- Covers and holds the depth camera on the right flank of a driverless sweeper.
- Datum: a point on the flat floor of a recess in the shell; x forward, y up, z outward, in mm.
- Corners of the recess's flat floor: (116, 57), (−6, −57), (−104, −50), (−112, −29), (−36, 59). Ahead of the first two the floor rises at 7 degrees into the flank. Shell wall 5 thick.
- Camera centre (−12, 1), long axis rising 49 degrees toward the front. Its body, 66 × 25 with round ends, stands on the recess floor up to z 14; its face, 62 × 22, reaches z 17.3 and must stay clear.
- Screws, 3.5 × 13, come from inside the shell through 4 mm holes at (24, 29) and (−70, −32).
- Bumps, dust, cleaning cloths.
- One per machine, 1,000 a year.

The camera has a step 14 mm up, and I use that step to hold it. A 3 mm wall reaches over it, with its outside at z 17, so the camera needs no screws of its own. If the wall only touched the step, a camera 0.1 mm too thin would rattle. So the wall is 0.4 mm thinner over the step, and four crush ribs, 0.8 mm high, stand there. They reach 0.4 mm lower than the step, so the screws press the camera against the shell, and the thinner wall leaves the ribs room to yield. A camera 0.3 mm too thin is still pressed, by 0.1 mm. The opening is 62.6 × 22.6 mm, 0.3 mm clear all round, and the lens face stands 0.3 mm proud of the cover.

The part is moulded in ABS and painted. It is a hollow hood with sloping sides on a 3 mm flange, about 203 × 109 mm, which stays inside the recess. The slopes let it leave the mould along z, and they also turn knocks aside.

Two 7 mm bosses with 2.8 mm pilot holes reach down to the recess floor, where thread-forming screws arrive from inside the shell. No screw shows outside, and tightening pulls the bosses onto the shell without bending the flange.

At (−70, −32) the slope is only about 10.5 mm high. A boss 13 mm high would break through there and stand up to 4 mm out, where a cloth catches on it. So the bosses end inside the wall, and the slope runs on smoothly over this one. Its pilot hole is 8.5 mm deep, which leaves about 2 mm of plastic over its middle; a hole of 11 mm would come out through the slope. The screw reaches 8 mm into it.

CAD program (CadQuery, mm):

```python
"""Right pod."""

import math
import cadquery as cq

COVER_WALL = 3
POD_BASE = [(-104, 53, 4), (8, -54, 8), (100, -46, 10), (106, -30, 10), (34, 55, 10)]
Z = cq.Vector(0, 0, 1)


def tan(a):
    return math.tan(math.radians(a))


def outline(at, corners, inset=0):
    """A wire at height at from counterclockwise corners (u, v, radius), drawn in by inset."""
    points = [cq.Vector(u, v, 0) for u, v, _ in corners]
    stops = []
    for k, corner in enumerate(corners):
        come = (points[k] - points[k - 1]).normalized()
        go = (points[(k + 1) % len(points)] - points[k]).normalized()
        turn = math.atan2(come.cross(go).z, come.dot(go))
        point = points[k] + Z.cross(come + go) * (inset / (1 + come.dot(go)))
        r = corner[2] - inset
        reach = r * math.tan(turn / 2)
        middle = point + (go - come).normalized() * (math.hypot(r, reach) - r)
        stops.append((point - come * reach, middle, point + go * reach))

    start, middle, end = stops[0]
    wire = cq.Workplane("XY", origin=(0, 0, at)).moveTo(start.x, start.y)
    wire = wire.threePointArc((middle.x, middle.y), (end.x, end.y))
    for start, middle, end in stops[1:]:
        wire = wire.lineTo(start.x, start.y).threePointArc((middle.x, middle.y), (end.x, end.y))
    return wire.close().val()


def taper(*sections):
    """A ruled loft through sections (level, corners, inset)."""
    return cq.Workplane(obj=cq.Solid.makeLoft([outline(*section) for section in sections], True))


POD_SCREWS, POD_CAMERA_AT, POD_CAMERA_TURN = [(-24, 29), (70, -32)], (12, 1), -49
POD_RISE = 17


def pod_camera(level):
    """A workplane in the camera's frame, at a level from the pod's top."""
    return cq.Workplane("XY", origin=(*POD_CAMERA_AT, POD_RISE + level)).transformed(rotate=(0, 0, POD_CAMERA_TURN))


def pod_body(wall=0):
    foot = [(-72, 50, 6), (14, -48, 10), (94, -42, 10), (30, 52, 8)]
    face = [(-44, 36, 8), (24, -40, 12), (66, -34, 10), (2, 42, 8)]
    body = taper((3 - wall, foot, 0.4 * wall), (POD_RISE - wall, face, 0.4 * wall))
    if not wall:
        body = body.union(taper((0, POD_BASE, 0), (3, POD_BASE, 0.6)))
    return body


def make_left_pod():
    # The wall is thinner over the camera's step, where four crush ribs press on it; they are drawn uncrushed
    hollow = pod_body(COVER_WALL).union(pod_camera(-4).slot2D(68, 27).extrude(1.4))
    for x, y in ((15, -12), (15, 12), (-15, 12), (-15, -12)):
        rib = (
            pod_camera(-3.4)
            .center(x, y)
            .rect(0.2, 3.4)
            .workplane(offset=1.4)
            .rect(0.8, 4)
            .loft(ruled=True)
        )
        hollow = hollow.cut(rib)
    # The screw bosses end inside the wall, so that none breaks through the slope
    for u, v in POD_SCREWS:
        hollow = hollow.cut(cq.Workplane(obj=cq.Solid.makeCone(7 / 2, 7.3 / 2, 16, cq.Vector(u, v, -1))))

    pod = pod_body().cut(hollow).cut(pod_camera(-4).slot2D(62.6, 22.6).extrude(5))
    for (u, v), deep in zip(POD_SCREWS, (12.5, 8.5)):
        pilot = cq.Solid.makeCone(2.8 / 2, 2.8 / 2 - deep * tan(0.55), deep, cq.Vector(u, v, 0))
        pod = pod.cut(cq.Workplane(obj=pilot))
    return pod


result = make_left_pod().mirror("YZ")
```
